To follow a wall without touching it, a cleaning robot looks sideways with an infrared emitter and receiver. We need the part that carries their board and keeps the two light paths apart.

Datum: the centre of the board's component face, with the view pointing forward.
- Board 32 × 10 × 1.6 mm, with screw holes for 2.2 mm screws 12.8 mm either side of the centre.
- Emitter and receiver 4.5 mm either side of the centre, each behind a 7.2 × 5 × 1 mm pane that this part holds.
- It hangs from two posts under the deck. Their ends are 6.2 mm above the centre, 19.4 mm to each side and 4 mm behind the face, and take 2.2 mm screws from below.
- The bumper, when pushed in, comes to 11 mm ahead of the face. Its port is 9 mm high.
- Light may reach the receiver only from outside.
- 100,000 a year.

The part has to be bracket and light trap at once, so I mould both in black ABS. The base is a 2 mm plate, 44.8 × 12.4 mm, with the board lying flat on its back and screwed into two 4.6 mm bosses on its front.

A block 8.4 mm high rises from the plate to 8.5 mm ahead of the board. That lines up with the 9 mm port and stays clear of the bumper's 11 mm limit. Two tunnels run through it. Each has a pocket for its pane, ending on a ledge 3 mm in, and solid plastic stands between them over the full length.

Two ears, 2 mm thick, run back along the upper edge past the ends of the board and bear on the deck's posts. Their screw holes lie across the mould's opening direction, so slides form them; the rest draws straight.

The model, in build123d:

```python
"""Wall hood. The origin is the centre of the board's component face; +z points forward along the view, and -y is up."""

import math
from build123d import *

RIB = 2.0
DRAFT = 0.6
TRIM_PILOT, TRIM_CLEAR, TRIM_BOSS = 1.75, 2.5, 4.6  # for 2.2 mm thread-forming screws
SENSOR_BOARD = (32, 10)
SENSOR_HOLES = 12.8
SENSOR_PAIR, SENSOR_PANE, PANE_SEAT = 4.5, (7.2, 5, 1), 3
HOOD_H = 6.2
HOOD_L = 8.5
HOOD_EAR = (3.4, 4)


def outline(points, r=0):
    """A polygon with corners of radius r; a third number is that corner's own radius."""
    with BuildSketch() as sketch:
        Polygon(*(p[:2] for p in points), align=None)
        for p in points:
            if radius := p[2] if len(p) > 2 else r:
                fillet(sketch.vertices().sort_by_distance((p[0], p[1], 0))[0], radius)
    return sketch.face()


def rect(x0, x1, y0, y1, r=0):
    return outline([(x0, y0), (x1, y0), (x1, y1), (x0, y1)], r)


def disc(x, y, d):
    return Face(Wire.make_circle(d / 2, Plane((x, y, 0))))


def prism(face, z0, z1, draft=DRAFT):
    """The face, laid at z0 and extruded to z1; it narrows on its way by the draft."""
    solid = Solid.extrude(Pos(0, 0, z0) * face.face(), (0, 0, z1 - z0))
    walls = [f for f in solid.faces() if abs(f.normal_at().Z) < 0.5]
    return solid.draft(walls, Plane((0, 0, z0), z_dir=(0, 0, z1 - z0)), draft) if draft else solid


def block(x0, x1, y0, y1, z0, z1, draft=0, r=0):
    return prism(rect(x0, x1, y0, y1, r), z0, z1, draft)


def post(x, y, d, z0, z1, draft=DRAFT):
    """A round boss, d across at z0, that narrows toward z1."""
    length, foot = abs(z1 - z0), Plane((x, y, z0), x_dir=(1, 0, 0), z_dir=(0, 0, z1 - z0))
    return Solid.make_cone(d / 2, d / 2 - length * tan(draft), length, foot) if draft else Solid.make_cylinder(d / 2, length, foot)


def pin(x, y, d, z0, z1):
    return post(x, y, d, z0, z1, 0)


def along_y(face, y0, y1, draft=0):
    """A section drawn in x, z and extruded along y."""
    return Plane.XZ * prism(face, -y0, -y1, draft)


def both(*shapes):
    """The shapes and their mirror images across the hood's middle, x = 0."""
    return [*shapes, *(s.mirror(Plane.YZ) for s in shapes)]


def tan(degrees):
    return math.tan(math.radians(degrees))


def tunnels(x, length):
    """One for the emitter and one for the receiver, each with a ledge for its pane; z runs from the board along the view."""
    a, b = SENSOR_PANE[0] / 2 + 0.1, SENSOR_PANE[1] / 2 + 0.1
    return [s for c in (x - SENSOR_PAIR, x + SENSOR_PAIR) for s in (block(c - a, c + a, -b, b, 0, PANE_SEAT, r=1), block(c - a + 0.5, c + a - 0.5, 0.6 - b, b - 0.6, PANE_SEAT, length, -DRAFT, 0.5))]


def hood_ear_holes(half):
    return both(along_y(disc(half + HOOD_EAR[0], -HOOD_EAR[1], TRIM_CLEAR), -HOOD_H - 20, RIB - HOOD_H))


half = SENSOR_BOARD[0] / 2
holes = SENSOR_HOLES
eyes = [0]

end = half + HOOD_EAR[0] + 3
with BuildPart() as part:
    add([block(-end, end, -HOOD_H, HOOD_H, 0, RIB), *(block(x - 9.6, x + 9.6, -4.2, 4.2, RIB, HOOD_L, DRAFT, 1) for x in eyes),
         *both(post(holes, 0, TRIM_BOSS, RIB, 6), block(half + 0.3, end, -HOOD_H, RIB - HOOD_H, 0, -HOOD_EAR[1] - 3, 0.5))])
    add([*(s for x in eyes for s in tunnels(x, HOOD_L)), *both(pin(holes, 0, TRIM_PILOT, 0, 7)), *hood_ear_holes(half)], mode=Mode.SUBTRACT)

result = part.part
```
